- The neck of a tabletop humanoid: it carries the helmet on the neck servo's horn, turns ±90° with it, and covers the gap under chin and nape.
- Datum: the neck axis, at the top of the horn's bosses; z up, front is −y, mm.
- Horn: disc 20 in diameter with its face at z −1. A 10 mm hub and four 3.6 mm bosses on a 16 circle rise to z 0. An 8.2 mm pocket in the hub holds the horn's M3 centre screw. Bosses tapped M2, 4 deep, on the x and y axes.
- Helmet, about 50 g: underside at z 6; round socket of radius 13.3 up to z 18.5, where it opens into the hollow head, with a flat 12.5 in front of the axis. Two 2.2 × 9.5 thread-forming screws point at the axis from 45° either side of straight back, z 14, heads at radius 16.5.
- Helmet's jaw: radius 16.6 at z 6, 21.4 at z 12.5, 26.4 at z 22.
- Torso: round well of radius 26, floor at z −1, with a 22 mm hole round the horn.
- 200 needed yearly.

Two joints meet here: four screws from above into the horn, and a helmet that must come off and go back facing forward.

The floor is 4 mm thick, so M2 × 8 screws fill the horn's 4 mm threads. A pad under it fits round the hub and bosses, which centre the piece and take the turning load. Above stands a hollow spigot of 26 mm diameter with a flat in front, so the helmet goes on only one way. Its wall is 2.7 mm (1.9 mm at the flat), too little for a screw, and grows inward to 6.7 mm at the two helmet screws. These thickenings lie between the horn's screws, so a driver still reaches those.

The chin and nape guards reach a radius of 25.3 mm, 0.7 mm inside the well, and follow the jaw with a radial gap of 0.3 mm, about 0.24 mm square to its slope.

It is a PETG print, upright on the horn's face, with supports from the bed.

CAD program (build123d, mm):

```python
"""Neck collar. Flared neck with the chin guard; its keyed spigot carries the helmet."""

from build123d import *

DISC_D = 20
DISC_FACE = 25
DISC_PCD = 16
DISC_BOSS_D = 3.6
DISC_BOSS_H = 1
HUB_D = 10
HUB_POCKET_D = 8.2
M2_CLEAR = 2.4
M2_SINK = 4.4
SMALL_PILOT = 1.9
FIT = 0.2
FORK_OUT = 29
KEY_W = DISC_BOSS_D + 0.2  # slots in the pad take the horn's bosses as keys
ACCESS_D = HUB_D + 2 * FIT
HEAD_R = 27.2
HEAD_TOP = 59.6
HEAD_BOTTOM = 6
SKULL = [(15, HEAD_BOTTOM), (19.8, 12.5), (24.8, 22), (HEAD_R, 35)]
JAW_PROUD = 1.6
COLLAR_R, COLLAR_WAIST, COLLAR_FLOOR, GUARD_FOOT = 16.5, 15.5, 4, 2.2
CHIN, CHIN_ANGLE, CHIN_RISE, CHIN_DRAW = [(22.8, GUARD_FOOT), (25.3, 4.2), (21, 9.5)], 39, 4.5, 0.8  # section at the front; its corners rise and draw in
CHIN_END, CHIN_END_ANGLE = [(17.5, GUARD_FOOT), (18, 3), (16.5, 4.4)], 68  # where the chin guard runs out
NAPE, NAPE_ANGLE = [(24.5, GUARD_FOOT), (24.5, 2.8), (18.5, 8.5)], 50
SPIGOT_R, SPIGOT_BORE, SPIGOT_TOP, SPIGOT_FLAT, HEAD_SCREW_Z, HEAD_SCREW_SEAT = 13, 10.3, 18, 12.2, 14, 16.5
Y = Vector(0, 1, 0)
Z = Vector(0, 0, 1)
LOW = (Align.CENTER, Align.CENTER, Align.MIN)
HIGH = (Align.CENTER, Align.CENTER, Align.MAX)


def seat(origin, horn, tail):
    """Where the servo lies: a point of its axis, the side of its horn, the way of its tail."""
    return Plane(origin, x_dir=tail, z_dir=horn).location


def disc_screws(at, face=FORK_OUT, sides=(1, -1), angles=(0, 90, 270)):
    return [at * Rot(90 - 90 * s, 0, 0) * Rot(0, 0, a) * Pos(DISC_PCD / 2, 0, face) for s in sides for a in angles]


def sunk_hole():
    """Countersunk M2 clearance hole through the floor."""
    with BuildPart() as hole:
        with BuildSketch(Plane.XZ):
            Polygon((0, 2), (0, -4.6), (M2_CLEAR / 2, -4.6), (M2_CLEAR / 2, (M2_CLEAR - M2_SINK) / 2), (M2_SINK / 2, 0), (M2_SINK / 2, 2), align=None)
        revolve(axis=Axis.Z)
    return hole.part


SUNK_HOLE = sunk_hole()


def block(x0, x1, y0, y1, z0, z1):
    return Solid.make_box(abs(x1 - x0), abs(y1 - y0), abs(z1 - z0), Plane((min(x0, x1), min(y0, y1), min(z0, z1))))


def horn_pad(at):
    """For a piece that goes on along the axis: a pad that bears on the horn's face, round its hub and bosses."""
    with BuildPart() as pad:
        with BuildSketch(Plane.XY.offset(DISC_FACE - DISC_BOSS_H)):
            Circle(DISC_D / 2 + 0.5)
            Circle(ACCESS_D / 2, mode=Mode.SUBTRACT)
            with PolarLocations(0, 4):
                SlotCenterPoint((DISC_PCD, 0), (DISC_PCD / 2, 0), KEY_W, mode=Mode.SUBTRACT)
        extrude(amount=DISC_BOSS_H)
        chamfer([e for f in pad.faces().group_by(Axis.Z)[0] for e in f.edges().filter_by(GeomType.CIRCLE) if abs(e.radius - ACCESS_D / 2) < 0.01], 0.3)
    return at * pad.part


COLLAR_HORN = seat((0, 0, -DISC_FACE), Z, -Y)
ALL_FOUR = (0, 90, 180, 270)


def skull(proud=0, top=HEAD_TOP):
    """The helmet's body of revolution, grown by so much."""
    points = [(r + proud, z) for r, z in SKULL]
    with BuildPart() as body:
        with BuildSketch(Plane.XZ):
            with BuildLine():
                Spline(*points, tangents=[(0.62, 0.78), (0, 1)])
                Polyline(points[-1], (points[-1][0], top), (0, top), (0, HEAD_BOTTOM), points[0])
            make_face()
        revolve(axis=Axis.Z)
    return Rot(0, 0, 90) * body.part


HEAD_SCREW_AT = [Rot(0, 0, a) * Pos(0, HEAD_SCREW_SEAT, HEAD_SCREW_Z) * Rot(-90, 0, 0) for a in (-45, 45)]

root = COLLAR_WAIST - 1

def section(angle, points):
    with BuildSketch(Plane.XZ.rotated((0, 0, angle - 90))) as lip:
        Polygon((root, GUARD_FOOT), *points, (root, points[-1][1]), align=None)
    return lip.sketch.face()

chin = [section(share * CHIN_ANGLE, [(r - CHIN_DRAW * share**2, z + (z > GUARD_FOOT) * CHIN_RISE * share**2) for r, z in CHIN]) for share in (-1, -0.5, 0, 0.5, 1)]
ends = [section(s * CHIN_END_ANGLE, CHIN_END) for s in (-1, 1)]
with BuildPart() as guards:
    loft(chin)
    loft([ends[0], chin[0]])
    loft([chin[-1], ends[1]])
    with BuildSketch(Plane.XZ.rotated((0, 0, 90 - NAPE_ANGLE))):
        Polygon((root, GUARD_FOOT), *NAPE, (root, NAPE[-1][1]), align=None)
    revolve(axis=Axis.Z, revolution_arc=2 * NAPE_ANGLE)
    add(skull(JAW_PROUD + 0.3), mode=Mode.SUBTRACT)
with BuildPart() as collar:
    with BuildSketch(Plane.XZ):
        Polygon((0, 0), (COLLAR_R, 0), (COLLAR_R, 1), (COLLAR_WAIST, HEAD_BOTTOM), (SPIGOT_R, HEAD_BOTTOM),
                (SPIGOT_R, SPIGOT_TOP - 0.6), (SPIGOT_R - 0.6, SPIGOT_TOP), (0, SPIGOT_TOP), align=None)
    revolve(axis=Axis.Z)
    add(block(-SPIGOT_R, SPIGOT_R, -2 * SPIGOT_R, -SPIGOT_FLAT, HEAD_BOTTOM, SPIGOT_TOP), mode=Mode.SUBTRACT)
    add(guards.part)
    with BuildSketch(Plane.XY.offset(COLLAR_FLOOR)):
        Circle(SPIGOT_BORE)
        with PolarLocations(SPIGOT_BORE, 2, 45, 180):
            Rectangle(8, 5, mode=Mode.SUBTRACT)
    extrude(amount=SPIGOT_TOP, mode=Mode.SUBTRACT)
    Cylinder(HUB_POCKET_D / 2, COLLAR_FLOOR, align=LOW, mode=Mode.SUBTRACT)
    with Locations(*disc_screws(COLLAR_HORN, DISC_FACE + COLLAR_FLOOR, (1,), ALL_FOUR)):
        add(SUNK_HOLE, mode=Mode.SUBTRACT)
    with Locations(*HEAD_SCREW_AT):
        Cylinder(SMALL_PILOT / 2, 12, align=HIGH, mode=Mode.SUBTRACT)
    add(horn_pad(COLLAR_HORN))

result = collar.part
```
